- Covers an opening in a robot's frame wall, through which fitters reach the hoist's belt and spool.
- Datum: u from the robot's centreline, v above the rail.
- The opening spans u 30 to 248 at v 572 to 646. It reaches down to v 535 from u 100 on, and up to v 669 from u 122 on. A slot for a pin adds u up to 265 at v 530 to 550.
- M4 nuts in the wall at (90, 562), (112, 656) and (258, 602).
- A plate slides up and down 2 mm in front of the wall. The hatch comes out through that plate's window: u 22 to 274, v 430 to 655, and up to v 692 from u 102 on. These heights hold with the plate down; it rises by 25 mm.
- Left-hand and right-hand openings mirror each other.
- No load but handling; dry, dusty hall.
- 4,000 a year.

The hatch carries only itself, so it is a flat 1.5 mm sheet of 5052-H32 with no rim or bend. It also stays 0.5 mm behind the sliding plate. The screw heads stand higher, but lie inside the window.

The outline follows the stepped opening, between its edge and the window's. It overlaps the opening by 6 to 7 mm along most edges and by 17 to 18 mm at the three sides where the screws sit. At the end of the pin's slot it only just covers.

Three 4.5 mm holes, spread round the outline, hold so light a plate flat. All corners have a 6 mm radius, so that they don't catch hands or the window.

The piece is laser cut and has no front or back. Turned over, it fits the mirrored opening, so one drawing serves all four places.

CAD program (build123d, mm):

```python
"""Service hatch."""

from build123d import *

HATCH_OUTLINE = [(24, 565), (82, 565), (82, 528), (265, 528), (265, 676), (105, 676), (105, 652), (24, 652)]
HATCH_HOLES = [(90, 562), (112, 656), (258, 602)]
CLEAR = {3: 3.4, 4: 4.5, 5: 5.5, 6: 6.6, 8: 9}  # clearance holes
SKIN = 1.5
HIGH = (Align.CENTER, Align.CENTER, Align.MAX)


def holes(plane, spots, diameter, depth):
    """Holes that go in from a plane."""
    with Locations(plane), Locations(*spots):
        Cylinder(diameter / 2, depth, align=HIGH, mode=Mode.SUBTRACT)


with BuildPart() as hatch:
    with BuildSketch() as outline:
        Polygon(*HATCH_OUTLINE, align=None)
        fillet(outline.vertices(), 6)
    extrude(amount=SKIN)
    holes(Plane.XY.offset(SKIN), HATCH_HOLES, CLEAR[4], SKIN)

result = hatch.part
```
